A drone's canopy is held shut by a sprung plunger in its wall. The plunger needs something on the deck to snap into. Take y outward from the deck's centre and z up from its top face.
- The plunger's 4 mm pin lies at z = 15.2 where y = 225, and slopes 3° down inward. Its tip reaches y = 220.8 when out, and 225.8 when pulled. Its end has a 1 mm chamfer.
- The canopy is of ASA, hinged at y = -232. It comes down from above, and must latch when pushed shut. The spring gives 5 to 12 N.
- M3 x 8 screws come up through the 1.5 mm deck at y = 219, 6 mm either side of the middle.
- A foam seal starts at y = 225.8. Inward, the space is free to y = 195.
- Allow 50 N if someone lifts the canopy while it is latched.
- 100 a year.

The pin's tip travels between y = 220.8 and 225.8, so the block's face stands at y = 224. The pin enters it by 3.2 mm and clears it by 1.8 mm when pulled, and the seal isn't touched.

The block is 6061-T6, 22 mm wide, 10 mm deep and 25 mm high, milled from its side. Its top outer edge has a 6 mm chamfer. As the canopy comes down, this slope pushes the pin back until it snaps into the hole, so that nobody has to pull the knob to close it.

A 4 mm chamfer on a face at y = 225 would be too short. It would start at y = 221 and the tip reaches 220.8, so only the pin's chamfered end would find it, with about 0.5 mm to spare. Cooling by 20 °C alone draws the ASA canopy in by 457 x 20 x 0.00007 = 0.6 mm against the aluminium deck. The pin would then land on the flat top and not latch. The cold would also take 0.6 of the 0.8 mm by which the pin would clear that face when pushed right back, and the canopy's swing about its hinge would take most of the rest. With the 6 mm chamfer and the face at y = 224, the slope starts at y = 218. That is 2.8 mm inward of the tip, or 2.2 mm in that cold, and the pin clears the face by 1.8 mm, or 1.2 mm in that cold. The swing takes under 0.5 mm of each. The height of 25 mm keeps the slope above the pin's hole.

The 4.2 mm hole gives the pin 0.2 mm of play. It is drilled right through at the pin's 3° slope, in a jig.

Two M3 threads, 8 mm deep, take the screws from below, which enter 6.5 mm. A 50 N lift at the block's face pries it about its back edge: 50 x 10 / 5 = 100 N, or 50 N a screw. The threads' drilled ends stop below the pin's hole.

The model, in build123d:

```python
"""Latch block."""

import functools
import math
from build123d import *

ARM_Z = 623
PITCH = {3: 0.5, 4: 0.7, 5: 0.8, 6: 1}
DRILL_POINT = 140
BODY_R, FACE_HALF = 240, 48  # twelve sides: a short one at each arm, a long one between
LONG_R = BODY_R * math.cos(math.radians(30)) + FACE_HALF / 2
DECK_T = 1.5
FRAME_GAP = 38
ROOF_Z = ARM_Z + FRAME_GAP / 2
DECK_Z = ROOF_Z + DECK_T
GASKET_T = 6
GASKET_SQUEEZE = 0.3
RIM_Z = DECK_Z + GASKET_T * (1 - GASKET_SQUEEZE)
CANOPY_INSET = 0.5
CANOPY_DRAFT = 3
PANEL_PLAY = 0.2
LATCH_Z = 659
LATCH_PIN = 4
LATCH_TRAVEL = 5
LATCH_W, LATCH_H, LATCH_BACK, LATCH_FOOT, LATCH_HOLES = 22, 25, 214, 10, 12
TOP = (Align.CENTER, Align.CENTER, Align.MAX)
SIGNS = (1, -1)


def half_section(outside, inside=None):
    """The section of a turned piece from its outside and its bore, both (r, z) with z rising."""
    inside = inside or [(0, outside[0][1]), (0, outside[-1][1])]
    points = [*outside, *inside[::-1]]
    points = [p for p, q in zip(points, points[1:] + points[:1]) if p != q]
    return Face(Wire.make_polygon([(r, 0, z) for r, z in points]))


def drill_depth(d, depth):
    return depth + 3 * PITCH[d]


@functools.cache
def tapped(d, depth):
    """A blind tapped hole from z = 0 down: the thread, three pitches of core hole and the drill's point."""
    core, end = (d - PITCH[d]) / 2, -drill_depth(d, depth)
    point = core / math.tan(math.radians(DRILL_POINT / 2))
    return Solid.revolve(half_section([(0, end - point), (core, end), (core, -depth), (d / 2, -depth), (d / 2, 0)]), 360, Axis.Z)


def facing(at, way):
    """A place whose z axis points along way."""
    return Plane(origin=at, z_dir=way).location


LATCH_SCREWS = [(s * LATCH_HOLES / 2, LATCH_BACK + LATCH_FOOT / 2) for s in SIGNS]
POST_THREAD = {3: 8, 4: 10, 5: 11}


def canopy_wall(z):
    """How far the outside of a long side is from the centre at height z."""
    return LONG_R - CANOPY_INSET - (z - RIM_Z) * math.tan(math.radians(CANOPY_DRAFT))


def on_canopy(x, z, side, depth=0):
    """A place on the hinged (-1) or the latched (1) side, depth under its outside, with z pointing out."""
    lean = math.radians(CANOPY_DRAFT)
    return Plane((x, side * canopy_wall(z), z), (1, 0, 0), (0, side * math.cos(lean), math.sin(lean))).location * Pos(0, 0, -depth)


@functools.cache
def latch_side():
    """The latch block from the side: it stands behind the gasket, and its top is chamfered to lead the plunger in."""
    with BuildSketch(Plane.YZ) as side:
        with Locations((LATCH_BACK, 0)):
            Rectangle(LATCH_FOOT, LATCH_H, align=Align.MIN)
        chamfer(side.vertices().group_by(Axis.Y)[-1].sort_by(Axis.X)[-1], 6)
    return side.sketch


LATCH_EYE, LATCH_EYE_L = Pos(0, 0, -DECK_Z) * on_canopy(0, LATCH_Z, 1, LATCH_TRAVEL), LATCH_FOOT + 3

with BuildPart() as block:
    extrude(latch_side(), LATCH_W / 2, both=True)
    with Locations([facing((x, y, 0), (0, 0, -1)) for x, y in LATCH_SCREWS]):
        add(tapped(3, POST_THREAD[3]), mode=Mode.SUBTRACT)
    with Locations(LATCH_EYE):
        Cylinder((LATCH_PIN + PANEL_PLAY) / 2, LATCH_EYE_L, align=TOP, mode=Mode.SUBTRACT)

result = block.part
```
